- One of two upright plates under a crane trolley. They pass the ball nut's thrust to the trolley, and stop a rising hook block before it strikes the screw.
- Datum: jib axis and trolley middle; x along the jib, z up.
- Welds to the trolley's floor at z −108. The plates' inner faces are at y ±42.
- The screw, 40 diameter, runs at z −150. Its nut is at x −160 and carries a slider on each side, 44 long, 40 high and 15 wide, which must float up and down.
- Nut and sliders are fitted from below.
- Peak thrust: 50 kN on both plates together, either way.
- The block's round cheeks, radius 150, span x −53 to 53. Their centre is at z −333 at the upper limit switch.
- Need: 24 a year.

Both jobs fit one flat plate, 300 × 72 × 15, laser-cut from S355. It runs from x −240 to 60, so it reaches over both cheeks.

The slider works in a slot 44.4 wide, open at the bottom so that the nut can be lifted in. The slot's top leaves 5 above the slider. Behind the slot 58 of plate remain: 25 kN at 25 below the slot's top gives 75 MPa.

The lower edge is at z −180. A cheek meets its inner corner after rising 9 past the switch, and its crown is then at −174, 4 below the screw. The plate is tumbled and painted, but the slot stays bare for the slider.

The model, in CadQuery:

```python
"""Block stop. A slider of the ball nut runs up and down in its slot.

The plate is drawn lying flat: x is that of the brief, y is the brief's z, from the jib axis, and the thickness runs along z.
"""

import cadquery as cq

SLIDE_PLAY = 0.5
SHIM = 1.5
JIB_TUBE = 180
SLEEVE_FLOOR = 10
LINER_THICK = 6
SLEEVE_INSIDE = JIB_TUBE / 2 + SLIDE_PLAY + LINER_THICK + SHIM
SLEEVE_UNDERSIDE = SLEEVE_INSIDE + SLEEVE_FLOOR
BUFFER_X = (-240, 60)
BUFFER_DEPTH = 72
BUFFER_THICK = 15
SCREW_DROP = 150
NUT_X = -160
NUT_SLIDER = (44, 40)
NUT_PLAY = 0.4
NUT_FLOAT = 5
SHEAVE_DROP = 333

half = (NUT_SLIDER[0] + NUT_PLAY) / 2
slot_top = NUT_SLIDER[1] / 2 + NUT_FLOAT - SCREW_DROP

slot = (
    cq.Workplane("XY", origin=(NUT_X - half, -SHEAVE_DROP, 0))
    .box(2 * half, slot_top + SHEAVE_DROP, BUFFER_THICK, centered=False)
    .edges("|Z")
    .fillet(2)
)
stop = (
    cq.Workplane("XY", origin=(BUFFER_X[0], -SLEEVE_UNDERSIDE - BUFFER_DEPTH, 0))
    .box(BUFFER_X[1] - BUFFER_X[0], BUFFER_DEPTH, BUFFER_THICK, centered=False)
    .cut(slot)
)

result = stop
```
